- One sheet of the standing core in a wheel motor with 20 magnets; together these sheets make 20 mm of core length.
- 800,000 are needed a year.
- All sizes are from the wheel's axis. Magnet faces turn at radius 32.2. Each magnet is 9 wide and gives about 0.8 T, alternating at 200 Hz at rated speed.
- The core sits on a rim of 33.96 diameter, which has a groove 2.5 wide at 270° with its floor at radius 15.8.
- It carries 18 coils, each of 15 turns of wire 0.96 over the enamel, laid by a needle through the slot openings. Film 0.2 thick lines the slots.
- Insulators on the core's ends have three 1.4 mm pegs on a 38.2 circle, at 90°, 210° and 330°.
- The core passes on up to 3.2 N m.

Flux that alternates at 200 Hz would heat solid iron, so the core is stacked from 0.5 mm M400-50A, stamped from strip with bonding varnish, which glues the stack without welds or rivets.

The outside is 63.4, leaving a 0.5 gap to the magnets. A 9 mm magnet at 0.8 T gives about 1.7 T in a tooth 4.2 wide. Each tooth's flux splits both ways in the yoke, so half the width, 2.1, is enough there. The teeth have parallel sides, which keeps the flux even along them and leaves the rest to copper.

The slot mouths are 2 wide: room for the 0.96 wire to enter, while the tooth tips still hold the winding in. The 34 bore centres on the rim with 0.04 play. A tab 2.45 wide drops into its groove and lines up the slots. Three 1.6 holes, on the centre lines of teeth, take the insulators' pegs.

The part in CadQuery (millimetres):

```python
"""Lamination."""

import math
import cadquery as cq

EDGE = 0.3
TAB_W, TAB_ROOT, TAB_ANGLE, TAB_PLAY = 2.5, 15.8, 270, 0.05  # the groove in the rim that clocks every sheet by its tab
SLOTS, CORE_D, CORE_BORE, HALL_BORE = 18, 63.4, 34, 33
SHEET_T = 0.5
TOOTH_W, SLOT_BOTTOM, SLOT_TOP, SLOT_MOUTH, SLOT_CORNER_R = 4.2, 19.1, 30.1, 2, 0.25
HALL_MOUTH, HALL_ANGLES = 4.3, (-60, 0, 60)  # 120 electrical degrees apart
PEGS = 3
PEG_HOLE = 1.6
PEG_CIRCLE = 38.2
PEG_ANGLE = 90
SLOT_PITCH = 360 / SLOTS
SLOT_APEX = TOOTH_W / 2 / math.sin(math.radians(SLOT_PITCH / 2))  # where a slot's sides would meet
SLOT_R = (SLOT_BOTTOM - SLOT_APEX) / (1 / math.sin(math.radians(SLOT_PITCH / 2)) - 1)


def tan(degrees):
    return math.tan(math.radians(degrees))


def slot_side(x):
    """Half the width of the slot that lies along +X."""
    return (x - SLOT_APEX) * tan(SLOT_PITCH / 2)


def slot_outline(mouth):
    """Corners of that slot, out to beyond the rim."""
    half = [(SLOT_TOP, slot_side(SLOT_TOP)), (SLOT_TOP, mouth / 2), (CORE_D / 2 + 0.8, mouth / 2)]
    return [(SLOT_APEX, 0)] + [(x, -y) for x, y in half] + half[::-1]


def slot_mouths(hall):
    """The angle of each slot and the width of its mouth."""
    return [(k * SLOT_PITCH, HALL_MOUTH if hall and k * SLOT_PITCH in [a % 360 for a in HALL_ANGLES] else SLOT_MOUTH) for k in range(SLOTS)]


hall = False

punches = {}
for mouth in (SLOT_MOUTH, HALL_MOUTH):
    punches[mouth] = (
        cq.Workplane("XY")
        .polyline(slot_outline(mouth))
        .close()
        .extrude(SHEET_T)
        .edges("|Z and (not <X)")
        .fillet(SLOT_CORNER_R)
        .edges("|Z and <X")
        .fillet(SLOT_R)
    )

sheet = (
    cq.Workplane("XY")
    .circle(CORE_D / 2)
    .circle((HALL_BORE if hall else CORE_BORE) / 2)
    .extrude(SHEET_T)
)
for angle, mouth in slot_mouths(hall):
    sheet = sheet.cut(punches[mouth].rotate((0, 0, 0), (0, 0, 1), angle))

tab = (
    cq.Workplane("XY")
    .box(TAB_W, TAB_W - TAB_PLAY, SHEET_T, centered=(False, True, False))
    .edges("|Z")
    .fillet(EDGE)
    .translate((TAB_ROOT + 2 * TAB_PLAY, 0, 0))
    .rotate((0, 0, 0), (0, 0, 1), TAB_ANGLE)
)
pegs = (
    cq.Workplane("XY")
    .polarArray(PEG_CIRCLE / 2, PEG_ANGLE, 360, PEGS)
    .circle(PEG_HOLE / 2)
    .extrude(SHEET_T)
)

result = sheet.union(tab).cut(pegs)
```
